A gas-tight tube has to join a vacuum flange to a 304 cup that holds four ceramic wire seals. Take the plane where tube and cup meet as datum. The cup's rim there is 28 mm across and 1.2 mm thick, and its inside is 19.5 mm, flared over the last 1.5 mm to 26 mm at the datum, so that the gap inside the weld pumps out. The flange's outer face lies 7.5 mm away and its 18.1 mm bore, chamfered 0.2 mm at that face, runs on to 19 mm, where the tube is joined from the vacuum side. The seals, on a 7.9 mm square, project into the tube: ceramic heads 5.6 mm across from 1 to 2.5 mm, then live metal caps 3.6 mm across, narrowing to 2 mm, as far as 5 mm. Live metal needs 1 mm of clearance. The inside sees vacuum or 55 bar, and 450 °C bakes. Yearly need: 2,000.

I turn this from 304 bar, since it must weld to steel at both ends and hold 55 bar. The rim copies the cup's, 28 mm by 1.2 mm, so an edge weld melts both evenly. A 3.5 mm radius behind the rim stiffens it where the pressure pulls the cup away.

The neck is 18 mm outside and 16 mm inside. Its hoop stress is 5.5 × 8/1 = 44 MPa, low for 304. A 19.05 mm shoulder sets the depth on the flange's face, with a 0.2 mm root radius.

A straight 16 mm bore would foul the ceramic heads, whose outer edges reach 8.4 mm from the axis. The mouth therefore tapers from 19.5 mm to 16 mm over the first 5 mm. That clears the heads and leaves about 1.3 mm round the live caps.

The model, in OpenSCAD:

```openscad
// Adapter.

$fn = 96;

FLANGE_T = 12.7;
RECESS_DEPTH = 1.2;
FLOOR_Z = FLANGE_T - RECESS_DEPTH;
RIM_D = 28;
RIM_T = 1.2;
RIM_R = 0.5;
RIM_X = -7.5;
ADAPTER_D = 19.05;
ADAPTER_BORE = 16;    // wall and radius behind the rim, for 55 bar
ADAPTER_FLARE = 3.5;
ADAPTER_L = FLOOR_Z - RIM_X;
NECK_D = 18;          // enters the flange as far as its shoulder
NECK_R = 0.2;
MOUTH_L = 5;          // the bore opens round the seals
CUP_BORE = 19.5;

// Points of an arc about c, from angle a0 to a1.
function arc(c, r, a0, a1, steps = $fn / 4) =
    [for (i = [0 : steps])
        let (a = a0 + (a1 - a0) * i / steps)
        c + r * [cos(a), sin(a)]];

// Half section: radius along x, height along y.
module section() {
    polygon(concat(
        [[CUP_BORE / 2, 0], [RIM_D / 2, 0]],
        // weld rim
        arc([RIM_D / 2 - RIM_R, RIM_T - RIM_R], RIM_R, 0, 90),
        arc([ADAPTER_D / 2 + ADAPTER_FLARE, RIM_T + ADAPTER_FLARE], ADAPTER_FLARE, 270, 180),
        // shoulder and neck
        [[ADAPTER_D / 2, -RIM_X]],
        arc([NECK_D / 2 + NECK_R, -RIM_X + NECK_R], NECK_R, 270, 180),
        [[NECK_D / 2, ADAPTER_L]],
        // bore and its mouth
        [[ADAPTER_BORE / 2, ADAPTER_L], [ADAPTER_BORE / 2, MOUTH_L]]
    ));
}

module adapter() {
    rotate_extrude() section();
}

adapter();
```
